At the top of a robot's hollow quill we need a collar that ends the downward travel and carries a small bearing above it.

Datum: the quill's shoulder, z up. Above it the quill has an M22 x 1 thread, 12 mm long; below it is Ø25. At the bottom of travel the collar lands on a fixed rubber ring, bore 47 and outside Ø76. It arrives with up to 1,000 N from the lift drive plus 75 N of weight. The bearing is a 6805 (25 x 37 x 7), glued on; only its inner ring may touch the collar. Round the bearing sits a tube holder of Ø43, its underside level with the bearing's. On its way the collar passes a tube clamp that stands 37 mm from the axis.

The collar must come off for service. Dry, lightly greased. 150 a year.

To land on a ring with a 47 mm bore the collar has to be wider, and the tube clamp limits its radius to 37 mm. Ø55, with its edge chamfered, gives a contact band 3.5 mm wide and stays 9.5 mm clear of the clamp.

The flange is 4 mm thick. With 1,075 N at its rim it bends at the step to about 50 MPa, which C45 takes easily. A step of Ø28.5, 1 mm high, lifts the bearing so that only its inner ring is touched. The neck above is Ø24.96, 0.04 under the bearing's bore for the glue, and 7 mm long. Over the thread it is still 1.5 mm thick.

The first 2 mm of the bore are relieved, so the flange seats on the shoulder and not on the thread's run-out. Two Ø4 holes on 38 mm take a pin spanner. Once the tube holder is on, it covers them from above; for service a forked spanner then reaches them from below, astride the quill, with pins no more than 4 mm long. Thread locker, of a grade that hand tools undo, keeps the collar from working loose when the quill turns against the rubber ring. It is turned from bar and blackened, with seat, neck and thread core cut in one chucking.

CAD program (build123d, mm):

```python
"""Stop collar. Screwed onto the quill's end against its shoulder, with a pin spanner; its neck carries the holder's bearing."""

import math
from build123d import *

LEAD_IN = 0.5  # chamfer at seats, pilots and shaft ends
QUILL_D = 25
QUILL_THREAD = 22
QUILL_RELIEF = 2
COLLAR_D, COLLAR_T, COLLAR_NOSE_D, COLLAR_NOSE, SPANNER_D, SPANNER_PCD = 55, 4, 28.5, 1, 4, 38
HOLDER_BEARING_W = 7
HOLDER_GLUE = 0.04
COLLAR_L = COLLAR_T + COLLAR_NOSE + HOLDER_BEARING_W
FLIP = Rot(180, 0, 0)


def polar(r, angle):
    return r * math.cos(math.radians(angle)), r * math.sin(math.radians(angle))


def circle_of(pcd, count, start=0):
    """Places on a bolt circle."""
    return [polar(pcd / 2, start + 360 * k / count) for k in range(count)]


def turned(*points):
    """The solid of revolution about Z of a profile of (radius, z) points."""
    with BuildPart() as part:
        with BuildSketch(Plane.XZ):
            Polygon(*points, align=None)
        revolve(axis=Axis.Z)
    return part.part


def through(d, depth):
    """A plain or tapped hole from z = 0 down, right through."""
    return turned((0, 0), (d / 2, 0), (d / 2, -depth), (0, -depth))


rim, nose, neck, step, c = COLLAR_D / 2, COLLAR_NOSE_D / 2, (QUILL_D - HOLDER_GLUE) / 2, COLLAR_T + COLLAR_NOSE, LEAD_IN
with BuildPart() as collar:
    add(turned((0, 0), (rim - c, 0), (rim, c), (rim, COLLAR_T - c), (rim - c, COLLAR_T), (nose, COLLAR_T), (nose, step), (neck, step), (neck, COLLAR_L - c), (neck - c, COLLAR_L), (0, COLLAR_L)))
    with Locations(FLIP):
        add(through(QUILL_THREAD + c, QUILL_RELIEF), mode=Mode.SUBTRACT)
        add(through(QUILL_THREAD, COLLAR_L), mode=Mode.SUBTRACT)
        with Locations(*circle_of(SPANNER_PCD, 2)):
            add(through(SPANNER_D, COLLAR_T), mode=Mode.SUBTRACT)

result = collar.part
```
